We need the piece that closes the underside of a comb busbar's housing, 1,026 mm long and 20 mm wide, and carries 57 insulating collars. Take z = 0 at its underside and y = 0 at the middle.

The housing's two springy lips reach down to z = 1.9. Their barbs stand out to y = ±9.3 when free, with catch faces looking up at z = 3.2; above them the necks are at ±8.5. The housing's outer walls begin at z = 4.7.

The collars come from below at 18 mm pitch, symmetrically about mid-length. Each has a neck 10.4 x 12.8 mm (the long side across the bar) with 1.6 mm corners. Barbs at front and rear reach y = ±6.9 and catch at z = 1.8. Collars must slide 0.6 mm each way lengthwise, except the middle three, which locate the bar. Lifting the bar pulls on all these catches. It runs hot, near 90 °C, at 480 V. Our presses can't punch plastic. Yearly need: 20,000.

A shallow channel does both jobs: its floor holds the collars and its skirts hold the housing. It has one section throughout, so it is extruded in flame-retardant polycarbonate, which stands the heat, and sawn to 1,026 mm.

The floor is 1.6 mm thick, which leaves 0.2 mm under the collars' barbs. The skirts are 1 mm thick and end at z = 4.4, so a 0.3 mm seam shows below the housing's walls. Their inward barbs catch the lips by 0.7 mm at z = 3.2, and the slope above lets the cover snap on.

The windows are routed, since punching is ruled out. They are 13 mm across the bar, 0.1 mm clear of the neck at each end, so each collar barb catches 0.4 mm. Lengthwise they measure 11.6 mm, which gives the 0.6 mm slide; the middle three are 10.6 mm and locate their collars. The 1.6 mm corners match the necks and let a round cutter make them. Between neighbouring windows at least 6.4 mm of floor remains.

The model, in CadQuery:

```python
"""Cover. Extruded strip that snaps over the housing's lips, with a window for each collar."""

import cadquery as cq

PITCH = 18
PHASES = 3
LEGS = 19
PINS = PHASES * LEGS
LENGTH = PINS * PITCH
DEPTH = 20
SEAM = 4.7
FLOOR = 1.6  # of the cover
WEB = 1.0  # ribs, lips and skirts
PLAY = 0.1  # a side, round a collar in its window
COVER_R = 0.5
SEAM_R, SEAM_GAP = 0.1, 0.3
HOOK_Z, HOOK, HOOK_LAND = 3.2, 0.7, 0.3  # barbs of lips and skirts
FLOAT = 0.6
SPIGOT_W = 10.4
SPIGOT_D = 12.8
SPIGOT_R = 1.6
SIDE = DEPTH / 2
WINDOW_W, FIXED_WINDOW_W, WINDOW_D = SPIGOT_W + 2 * FLOAT, SPIGOT_W + 2 * PLAY, SPIGOT_D + 2 * PLAY
PIN_X = [PITCH * (i - (PINS - 1) / 2) for i in range(PINS)]

inner, top = SIDE - WEB, SEAM - SEAM_GAP
cover = (
    cq.Workplane("YZ")
    .moveTo(0, 0)
    .lineTo(SIDE - COVER_R, 0)
    .tangentArcPoint((COVER_R, COVER_R))
    .lineTo(SIDE, top - SEAM_R)
    .tangentArcPoint((-SEAM_R, SEAM_R))
    .lineTo(inner, top)
    .lineTo(inner - HOOK, HOOK_Z + HOOK_LAND)
    .lineTo(inner - HOOK, HOOK_Z)
    .lineTo(inner, HOOK_Z)
    .lineTo(inner, FLOOR)
    .lineTo(0, FLOOR)
    .mirrorY()
    .extrude(LENGTH / 2, both=True)
)

# Hidden windows, routed as the shop's punches take no profile
windows = (
    cq.Workplane("XY")
    .pushPoints([(x, 0) for x in PIN_X if abs(x) > PITCH])
    .rect(WINDOW_W, WINDOW_D)
    .extrude(FLOOR)
    .edges("|Z")
    .fillet(SPIGOT_R)
)
fixed_windows = (
    cq.Workplane("XY")
    .rarray(PITCH, 1, PHASES, 1)
    .rect(FIXED_WINDOW_W, WINDOW_D)
    .extrude(FLOOR)
    .edges("|Z")
    .fillet(SPIGOT_R)
)

result = cover.cut(windows).cut(fixed_windows)
```
